- Leads a 6.4 mm wire bundle through a robot joint's hollow motor shaft, and carries the joint's output angle back to a sensor.
- Datum: the joint's output seam; z runs toward the motor.
- Output flange: a 16.04 mm bore from z −3.2 to 9.5, with a lip at −3.2. The tube turns with it.
- Rotary lip seal for a 16 mm shaft at z 44 to 47, at up to 2,400 rpm.
- Wave generator round the tube: 17 mm bore from z 41 to 44.
- Motor shaft round the tube: 21.2 mm bore from z 47 to the bearing, and 17 mm beyond it, from z 102.5 to 122.5.
- Ball bearing, 15 mm bore, at z 98.5 to 102.5, already in the shaft when the tube is pushed through from the flange's side.
- Magnet ring: a hub with a 14.96 mm bore, pressed on from the far end until its lip meets the tube at z 126.
- Grease on one side of the seal, dry beyond.
- 800 a year, two per robot.

What matters is that a seal lip and a magnet ring both run true on a long thin tube. I turn it from drawn stainless 304 against a centre, with both seats in one chucking. The seal's track keeps 0.1 mm of stock and is then plunge-ground in that same chucking, by a grinding spindle on the lathe's tool post, to size and Ra 0.2 to 0.8 µm, with no feed along the tube, because the spiral that turning leaves would pump grease past the lip. Stainless keeps the seal's track free of rust.

The tube is 129.2 mm long with a 13 mm bore, twice the wire bundle's width. From the flange to z 96.7 it measures 16 mm, for glue seat and seal, and clears the wave generator by 0.5 mm all round and the motor shaft by 2.6 mm.

It then tapers over 1.5 mm to a 14.99 mm journal, which slides into the waiting bearing. The smaller end also passes through the seal first, and the taper opens the lip gently.

The journal runs on to z 126 and takes the magnet ring, whose lip stops on the tube's end face. The wall there is 1 mm, enough because the tube carries no drive torque. Both ends have 0.3 mm chamfers to lead them in.

CAD program (CadQuery, mm):

```python
"""Large cable tube."""

import cadquery as cq

SEAM = 1.2  # between a housing and the socket that its output turns
WEB = 12.5
SHIELD = 4
READER_GAP, OUTPUT_READER_H = 0.4, 0.9
RING_LIP = 0.7

tube_d, tube_bore = 16, 13
steady_bore = 15  # carries the cable tube's encoder end in the shaft

# z runs from the seam at the output to the cap
socket_depth, dish = 13, 8
gear_z, gear_len = 5.5, 48
stator_len = 40
pillars_length = 14

socket_floor = SEAM + socket_depth
web_z = gear_z + gear_len
stator_z = web_z + WEB + 0.5
stator_top = stator_z + stator_len
star_z, ledge_z = stator_top + 1, stator_top + 3.5
board_z = ledge_z + SHIELD + pillars_length
steady_z = star_z - 9
output_ring_z = board_z - OUTPUT_READER_H - READER_GAP

# From its seat in the output flange, through its seal and its bearing, to the output encoder's ring.
start, step, end = dish - socket_floor + 3, steady_z - 0.3, output_ring_z - RING_LIP
bore, tube_r, journal = tube_bore / 2, tube_d / 2, steady_bore / 2 - 0.005
size = 0.3  # end chamfers

result = (
    cq.Workplane("XZ")
    .polyline([
        (bore, start),
        (tube_r - size, start),
        (tube_r, start + size),
        (tube_r, step - 1.5),
        (journal, step),
        (journal, end - size),
        (journal - size, end),
        (bore, end),
    ])
    .close()
    .revolve(360, (0, 0, 0), (0, 1, 0))
)
```
